- Elbow and forearm of a bench robot arm. Holds one drive across and one along.
- Datum: where elbow axis (y) and forearm axis (z) cross; +x is the back. Angles run from +x, toward +z for the elbow drive and toward +y for the forearm drive.
- Links stand at y ±84.5.
- Elbow drive, from −y: 84 mm flange seated at y −52.5, 68 mm spigot. Ten M3 on a 74 mm circle, every 30° except 0° and 180°; 3 mm dowel at 45°. Its boards and plugs reach y +63.
- Idle cap at the +y end: 84 mm across, 6 mm thick, six M3 on 74 mm.
- Forearm drive, from +z: 68 mm flange seated at z 143, 55 mm spigot. Six M3 on a 61 mm circle, every 45° except 0° and 180°; 3 mm dowel at 67.5°.
- Wrist: 74 mm across, from z 164.5.
- A hose clip needs an M4 screw at the back.
- Peak torques: 54 N m about y, 19 N m about z.
- 200 a year.

Both drives sit in narrow seats, and the cables behind them need more room than that. The barrel is therefore 87 mm wide inside, behind a 68 mm seat. A sand core forms that shape; a solid die core could not be withdrawn. So the elbow is a T-shaped casting in A356.

The barrel is 100 mm across and 168 mm long, which leaves 0.5 mm to each link. The forearm is 75 mm across, to run on into the wrist.

Walls of 6 to 6.5 mm suit sand casting. Strength asks far less: even the thin ring at the forearm's mouth, 75 mm outside and 68.5 mm inside, sees only about 4 MPa under the full 54 N m. A 10 mm blend joins the two tubes.

Seats, threads and dowel holes are machined from the three open ends. An 18 mm square pad behind the barrel gives the hose clip a flat face and an M4 thread.

The part in CadQuery (millimetres):

```python
"""Elbow."""

import math
import cadquery as cq

SEAM = 0.5  # between links that turn on each other
LEAD = 0.5
STOCK = 2.5  # left on a casting's machined faces
CAST_FILLET = 3
PITCH = 0.5  # of an M3 thread
DOWEL = 8  # length of the pins that clock the drives, hubs and links
HALF_BARREL = 84
ELBOW_D, ELBOW_ROOM, ELBOW_BLEND = 100, 87, 10
PAD_SIDE, PAD_X, PAD_AT = 18, 52.5, (0, 8)  # pad behind the barrel; its screw takes a clip for a tool's hose
PAD_DEPTH, PAD_DRAFT = 7, 3
FOREARM_D, FOREARM_ROOM, FOREARM_SEAM = 75, 63, 164
HUB_RECESS = 3
LAND, CAP_T = 14, 6  # length of a cartridge's seat; thickness of an idle cap
CAN_FLANGE = 5
HUB_T = 10
UNIT_SCREWS = 12
CLAMP_SCREWS = 8

S17_OD, S17_CIRCLE, S17_BODY, S17_OUT = 84, 74, 64, 20
S17_SPIGOT, S17_RECESS = S17_BODY + 4, S17_OD + 1.5
S17_ORIGIN = HALF_BARREL + SEAM + HUB_RECESS - HUB_T - S17_OUT  # from the middle of the barrel
S17_SEAT = S17_ORIGIN - CAN_FLANGE
S14_HOUSING, S14_SPIGOT, S14_MOUNT_CIRCLE = 68, 55, 61
J4_AT = FOREARM_SEAM - 7
S14_SEAT = J4_AT - 14

NEAR_SEAT = cq.Plane((0, -S17_SEAT, 0), (1, 0, 0), (0, -1, 0))
FAR_SEAT = cq.Plane((0, HALF_BARREL - CAP_T, 0), (-1, 0, 0), (0, 1, 0))
FOREARM_SEAT = cq.Plane((0, 0, S14_SEAT), (1, 0, 0), (0, 0, 1))
PAD = cq.Plane((PAD_X, *PAD_AT), (0, 1, 0), (1, 0, 0))


def polar(r, angle):
    return r * math.cos(math.radians(angle)), r * math.sin(math.radians(angle))


def circle(d, n, start=0):
    return [polar(d / 2, start + 360 * k / n) for k in range(n)]


def keepers(spots):
    """The two opposite screws of a circle that hold a cartridge together on the bench."""
    return spots[::len(spots) // 2]


def others(spots):
    return [p for p in spots if p not in keepers(spots)]


def dowel_spot(d, n, turn=0):
    """Between the second and the third of a circle of n screws."""
    return polar(d / 2, 1.5 * 360 / n + turn)


def turned(plane, *points):
    """A round piece through (diameter, height), about the plane's y axis."""
    return cq.Workplane(plane).polyline([(d / 2, y) for d, y in points]).close().revolve(360, (0, 0, 0), (0, 1, 0))


def drill(body, face, spots, *steps):
    """Stepped holes in a face: (diameter, depth) from the widest."""
    for d, depth in steps:
        body = body.copyWorkplane(cq.Workplane(face)).pushPoints(spots).hole(d, depth)
    return body


def tapped_holes(body, face, spots, depth):
    return drill(body, face, spots, (3, depth), (3 - PITCH, depth + 3 * PITCH))


def dowel_hole(body, face, spot):
    depth = DOWEL / 2 + SEAM
    return drill(body, face, [spot], (3, depth), (2.8, depth + 1))


def on_barrel(edge):
    """Whether an edge lies where the pad meets the barrel."""
    return all(
        abs(math.hypot(v.X, v.Z) - ELBOW_D / 2) < 0.01 and abs(v.Y) < PAD_SIDE and v.X > ELBOW_D / 2 - PAD_DEPTH
        for v in edge.Vertices()
    )


def elbow_skin():
    barrel = cq.Workplane(cq.Plane((0, HALF_BARREL, 0), (0, 0, -1), (0, -1, 0))).circle(ELBOW_D / 2).extrude(2 * HALF_BARREL)
    tube = cq.Workplane(cq.Plane((0, 0, 0), (0, 1, 0), (0, 0, 1))).circle(FOREARM_D / 2).extrude(FOREARM_SEAM)
    body = barrel.union(tube)
    body = body.edges().filter(lambda e: e.geomType() not in ("LINE", "CIRCLE")).fillet(ELBOW_BLEND)

    spread = PAD_DEPTH * math.tan(math.radians(PAD_DRAFT))
    root = cq.Sketch().rect(PAD_SIDE + 2 * spread, PAD_SIDE + 2 * spread).vertices().fillet(2 + spread)
    face = cq.Sketch().rect(PAD_SIDE, PAD_SIDE).vertices().fillet(2)
    pad = cq.Workplane(PAD).placeSketch(root.moved(cq.Location((0, 0, -PAD_DEPTH))), face).loft()
    return body.union(pad).edges().filter(on_barrel).fillet(2)


def barrel_room():
    """The drive's land is toward -y, the land of the idle cap toward +y."""
    land, far_land, far_bore = S17_SPIGOT - 2 * STOCK, HALF_BARREL - 18, S17_SPIGOT - 2
    room = turned("XY", (0, -HALF_BARREL), (land, -HALF_BARREL), (land, LAND - S17_SEAT), (ELBOW_ROOM, LAND + 2 - S17_SEAT),
                  (ELBOW_ROOM, far_land - 1), (far_bore, far_land), (far_bore, HALF_BARREL), (0, HALF_BARREL))
    return room.edges(cq.selectors.RadiusNthSelector(-1)).fillet(CAST_FILLET)


def forearm_room():
    land = S14_SPIGOT - 2 * STOCK
    room = turned("XZ", (0, 0), (FOREARM_ROOM, 0), (FOREARM_ROOM, S14_SEAT - LAND - 2), (land, S14_SEAT - LAND),
                  (land, FOREARM_SEAM), (0, FOREARM_SEAM))
    return room.edges(cq.selectors.RadiusNthSelector(-1)).edges(">Z").fillet(CAST_FILLET)


def seat(plane, end, inward, *steps):
    """Stepped bores from an end: (diameter, depth) from the widest, each with a lead."""
    points, z = [(0, end)], 0
    for d, depth in steps:
        points += [(d + 2 * LEAD, end + inward * z), (d, end + inward * (z + LEAD)), (d, end + inward * depth)]
        z = depth
    return turned(plane, *points, (0, end + inward * z))


elbow = elbow_skin().cut(barrel_room()).cut(forearm_room())

depth = HALF_BARREL - S17_SEAT
elbow = elbow.cut(seat("XY", -HALF_BARREL, 1, (S17_RECESS, depth), (S17_SPIGOT, depth + LAND + 2)))
elbow = elbow.cut(seat("XY", HALF_BARREL, -1, (S17_OD, CAP_T)))
depth = FOREARM_SEAM - S14_SEAT
elbow = elbow.cut(seat("XZ", FOREARM_SEAM, -1, (S14_HOUSING + 0.5, depth), (S14_SPIGOT, depth + LAND + 2)))

elbow = tapped_holes(elbow, NEAR_SEAT, others(circle(S17_CIRCLE, UNIT_SCREWS)), 9)
elbow = dowel_hole(elbow, NEAR_SEAT, dowel_spot(S17_CIRCLE, UNIT_SCREWS))
elbow = tapped_holes(elbow, FAR_SEAT, circle(S17_CIRCLE, 6), 7)
elbow = tapped_holes(elbow, FOREARM_SEAT, others(circle(S14_MOUNT_CIRCLE, CLAMP_SCREWS)), 8.5)
elbow = dowel_hole(elbow, FOREARM_SEAT, dowel_spot(S14_MOUNT_CIRCLE, CLAMP_SCREWS))
elbow = drill(elbow, PAD, [(0, 0)], (4, 11))

result = elbow
```
